A hot-melt glue pot at up to 210 °C hangs 42 mm below an aluminium plate that also carries motors and sensors and should stay near 50 °C. Three M5 screws, tightened to about 5 kN, pull the pot up against distance pieces, which fix its height and must pass as little heat as they can. The company needs 90 of these pieces a year.

The piece must be stiff under a screw and still be a poor path for heat. Stainless 304 conducts about a tenth as well as aluminium and doesn't rust when the glue is hot, so it needs no coating.

It is a plain sleeve, turned from bar: 12 mm outside, 5.5 mm bore, 42 mm long. The bore clears the M5 screw. The ring's area is 89 mm², so the screw's 5 kN presses it with 56 N/mm², which the aluminium at both ends can bear.

Across 160 °C each sleeve passes about 15 x 89 x 10⁻⁶ x 160 / 0.042 = 5 W. Three lose 15 W, little beside a heated pot; in aluminium it would be over 150 W.

With both ends square and all three turned to one length, the pot hangs parallel to the plate without shims.

The part in CadQuery (millimetres):

```python
"""Pot spacer."""

import cadquery as cq

CLEARANCE = {3: 3.4, 4: 4.5, 5: 5.5, 6: 6.6, 8: 9, 10: 11, 12: 13.5, 16: 17.5}
POT_Z = (-122, -42)

inside = CLEARANCE[5]
d = 12
height = -POT_Z[1]

result = cq.Workplane("XY").circle(d / 2).circle(inside / 2).extrude(height)
```
